A servo in line with this shaft drives the table of a small CNC fourth axis through it. Positions in mm, from the wheel's middle toward the motor.
- Bronze wheel: 40 teeth, module 2, 20° pressure angle, axis 55 away; one shaft turn moves it one tooth.
- Sliding the shaft up to 4 toward the motor must take up tooth play, 0.03 per mm.
- Two taper bearings, bore 17, fill −70 to −40 and take thrust both ways; an M17 × 1 nut, 10 long, preloads them from outside.
- Needle bearing for a 20 shaft at 28 to 44, lip seal for 20 at 46.5 to 53.5.
- Coupling, bore 19, from 61.
- It enters from the far end through a 38 bore; a cover there begins at −84.
- 85 N m at the wheel, 2,670 rpm, in oil.
- Nobody near us grinds threads.
- 1,000 a year.

Play is taken up by giving the thread's two flanks different leads, 0.985 and 1.015 times the nominal 6.283 mm. The thread thickens along the shaft, and each millimetre of shift closes 0.03 mm.

The thread cannot be ground after hardening, so hardening must barely move it. I turn the shaft from 31CrMoV9 and nitride it, which takes little heat. The flanks are then polished and the bearing seats ground. The nut's thread stays soft.

With a 15 mm pitch radius the thread is 34 mm across and passes the 38 mm bore. Its root is 25 mm; the 24 mm neck and 20 mm journal beside it lie lower, so the threading tool runs out freely.

The wheel pushes along the shaft with 85 / 0.04 = 2.1 kN. Away from the motor, the step from 17 to 24 mm passes this to the taper bearings, at 2,125 N on about 190 mm², or 11 MPa; toward the motor, the nut does. A 2 mm cone from 19 to 20 mm leads the shaft into needles and seal.

The model, in CadQuery:

```python
"""Worm shaft."""

from math import pi, radians, tan
import cadquery as cq

LEAD_IN = 0.8
CENTRE_H = 110
WORM_Z = 55
MODULE = 2
TEETH = 40
PRESSURE = 20
LEAD = pi * MODULE
WHEEL_R = MODULE * TEETH / 2
WORM_R = CENTRE_H - WORM_Z - WHEEL_R
FLANK_LEADS = (0.985 * LEAD, 1.015 * LEAD)  # dual lead: each mm toward the motor takes up 0.03 mm of play
TAPER_D = 17
TAPER_W = 13.25
SLEEVE_RIB = 3.5
NEEDLE_D = 20
WORM_START, SHOULDER_X, THREAD_X, JOURNAL_X, WORM_END = -81, -40, 20, 53, 75
NECK_D, RELIEF_D, RELIEF_W, THREAD_BEVEL, RAMP = 24, 15.4, 2.5, 1.5, 2
NUT_X = SHOULDER_X - 2 * TAPER_W - SLEEVE_RIB
RELIEF_X = NUT_X - 1.5
SHAFT_D = 19


def worm_blank():
    tip = WORM_R + MODULE
    profile = [
        (0, WORM_START),
        (TAPER_D / 2 - LEAD_IN, WORM_START),
        (TAPER_D / 2, WORM_START + LEAD_IN),
        (TAPER_D / 2, RELIEF_X),
        (RELIEF_D / 2, RELIEF_X),
        (RELIEF_D / 2, RELIEF_X + RELIEF_W),
        (TAPER_D / 2, RELIEF_X + RELIEF_W),
        (TAPER_D / 2, SHOULDER_X),
        (NECK_D / 2, SHOULDER_X),
        (NECK_D / 2, -THREAD_X),
        (tip - THREAD_BEVEL, -THREAD_X),
        (tip, -THREAD_X + THREAD_BEVEL),
        (tip, THREAD_X - THREAD_BEVEL),
        (tip - THREAD_BEVEL, THREAD_X),
        (NEEDLE_D / 2, THREAD_X),
        (NEEDLE_D / 2, JOURNAL_X),
        (SHAFT_D / 2, JOURNAL_X + RAMP),  # lead-in for the needles and the seal
        (SHAFT_D / 2, WORM_END - LEAD_IN),
        (SHAFT_D / 2 - LEAD_IN, WORM_END),
        (0, WORM_END),
    ]
    return cq.Workplane("XZ").polyline(profile).close().revolve(360, (0, 0), (0, 1))


def worm_gap(turn):
    """The gap between two turns of the thread, in a plane through the axis."""
    low, high = [
        [
            (WORM_R + rise, 0, turn * lead + side * (LEAD / 4 + rise * tan(radians(PRESSURE))))
            for rise in (-1.25 * MODULE, 1.1 * MODULE)
        ]
        for side, lead in zip((-1, 1), FLANK_LEADS)
    ]
    return cq.Wire.makePolygon(low + high[::-1], close=True)


worm = worm_blank()
for turn in range(-4, 4):
    path = cq.Wire.makeHelix(LEAD, LEAD, WORM_R, center=cq.Vector(0, 0, turn * LEAD))
    gap = cq.Solid.sweep_multi([worm_gap(turn), worm_gap(turn + 1)], path, isFrenet=True)
    worm = worm.cut(cq.Workplane(obj=gap))

result = worm
```
